- Base of the welded frame inside a drone's body. It joins six upright ribs and takes the landing gear's clamps.
- Datum: body axis; x right, y rear.
- It lies on the body's flat plastic floor, which is flat to a radius of 115 mm.
- Ribs: 1.9 mm thick, every 60° from +x, each with a tab 14 mm long centred at radius 97.
- Landing gear: M4 screws at (±84.5, ±43.1) and M4 studs at (±78.9, ±65.4).
- Circuit boards: M3 standoffs at (±22.5, ±22.5), (±31, 70) and (±31, 102). Converter: M3 studs at (±34, -89).
- Keep a circle of 17 mm diameter clear for a cable grommet at (66, -85).
- Loads: 190 N up at each foot in a landing; 26 N m from each rib at full thrust.
- 60 a year.

Everything here is welded to, or pressed into, one flat sheet, so the alloy comes first. I take 5083 in temper H32. It welds well and keeps more of its strength beside the weld than a heat-treated alloy, and the ribs bring their 26 N m in exactly there.

The plate is 1.9 mm thick and 224 mm across, which leaves 3 mm before the floor starts to curve. Laser cutting gives the outline, six slots of 14.2 x 2.1 mm and the openings in one pass. The slots hold the ribs in place for welding with 0.2 mm of play.

Fasteners are pressed in, since 1.9 mm is too thin for a useful M4 thread: 5.4 mm holes for the clinch nuts, 4 mm for the M4 studs, 3 mm for the M3 studs, 4.2 mm for the standoffs. These are drilled to size for a reliable press fit.

Two large openings, 30 x 60 and 46 x 38 mm, take out weight between the standoffs, away from the ribs and the clamps.

CAD program (FreeCAD, mm):

```python
"""Floor plate."""

import math
import FreeCAD as App
import Part
from FreeCAD import Vector

ARM_ANGLES = (300, 0, 60, 120, 180, 240)  # rotors 1 to 6; odd numbers turn clockwise
GROMMET_AT = (66, -85)
GROMMET_ROOM = 17
FRAME_T, SLOT_PLAY = 1.9, 0.2
FLOOR_PLATE_R = 112
RIB_TAB_R, RIB_TAB = 97, 14
CLINCH_HOLE = {3: 4.2, 4: 5.4}
STACK_HOLES = [(x, y) for x in (-22.5, 22.5) for y in (-22.5, 22.5)]  # 45 mm square
CONVERTER_Y = -89
CONVERTER_STUD_X = 34
DISPLAY_Y = 86
DISPLAY_HOLES = [(x, y) for x in (-31, 31) for y in (-16, 16)]
STANDOFFS = STACK_HOLES + [(x, DISPLAY_Y + y) for x, y in DISPLAY_HOLES]
LEG_ROOT_Y, LEG_ROOT_Z, LEG_YAW, LEG_LEAN = 34, -54.5, 14, 12
LEG_BEND_AT = 51
LEG_BEND_R = 254
SADDLE_TURN = 7.5
SADDLE_SCREW_Y = 11.5
Z_AXIS = Vector(0, 0, 1)


def sin(degrees):
    return math.sin(math.radians(degrees))


def cos(degrees):
    return math.cos(math.radians(degrees))


CONVERTER_STUDS = [(side * CONVERTER_STUD_X, CONVERTER_Y) for side in (-1, 1)]


def leg_frame(sx, sy):
    """x along the leg's root, y the way that it bends."""
    along, end = Vector(sx * cos(LEG_YAW), sy * sin(LEG_YAW), 0), Vector(sx * sin(LEG_LEAN), 0, -cos(LEG_LEAN))
    normal = along.cross(end)
    return App.Placement(Vector(0, sy * LEG_ROOT_Y, LEG_ROOT_Z), App.Rotation(along, normal.cross(along), normal, "XZY"))


def leg_axis(sx, sy, turn):
    """On a leg's long bend, so many degrees into it; x runs along the tube."""
    bend = App.Placement(Vector(LEG_BEND_AT, LEG_BEND_R, 0), App.Rotation(Z_AXIS, turn))
    return leg_frame(sx, sy) * bend * App.Placement(Vector(0, -LEG_BEND_R, 0), App.Rotation())


def saddle_frame(sx, sy):
    yaw = math.degrees(math.atan2(sy * sin(LEG_YAW), sx * cos(LEG_YAW)))
    return App.Placement(leg_axis(sx, sy, SADDLE_TURN).Base, App.Rotation(Z_AXIS, yaw))


CORNERS = [(sx, sy) for sx in (-1, 1) for sy in (-1, 1)]
SADDLES = [saddle_frame(sx, sy) for sx, sy in CORNERS]
LEG_SCREWS, LEG_STUDS = ([tuple(saddle.multVec(Vector(0, side * sx * sy * SADDLE_SCREW_Y, 0)))[:2] for saddle, (sx, sy) in zip(SADDLES, CORNERS)] for side in (-1, 1))
FLOOR_HOLES = [(LEG_SCREWS, CLINCH_HOLE[4]), (LEG_STUDS, 4), (STANDOFFS, CLINCH_HOLE[3]), (CONVERTER_STUDS, 3)]


def rounded_block(length, width, radius, y=0):
    block = Part.makeBox(length, width, FRAME_T, Vector(-length / 2, y - width / 2, 0))
    upright = [e for e in block.Edges if e.BoundBox.ZLength > FRAME_T / 2]
    return block.makeFillet(radius, upright)


plate = Part.makeCylinder(FLOOR_PLATE_R, FRAME_T)

cutouts = [
    rounded_block(30, 60, 6),
    rounded_block(46, 38, 6, DISPLAY_Y - 4),
    Part.makeCylinder(GROMMET_ROOM / 2, FRAME_T, Vector(*GROMMET_AT, 0)),
]

slot_length, slot_width = RIB_TAB + SLOT_PLAY, FRAME_T + SLOT_PLAY
slot = Part.makeBox(slot_length, slot_width, FRAME_T, Vector(RIB_TAB_R - slot_length / 2, -slot_width / 2, 0))
cutouts += [slot.rotated(Vector(0, 0, 0), Z_AXIS, angle) for angle in ARM_ANGLES]

for places, diameter in FLOOR_HOLES:
    cutouts += [Part.makeCylinder(diameter / 2, FRAME_T, Vector(x, y, 0)) for x, y in places]

result = plate.cut(cutouts)
Part.show(result)
```
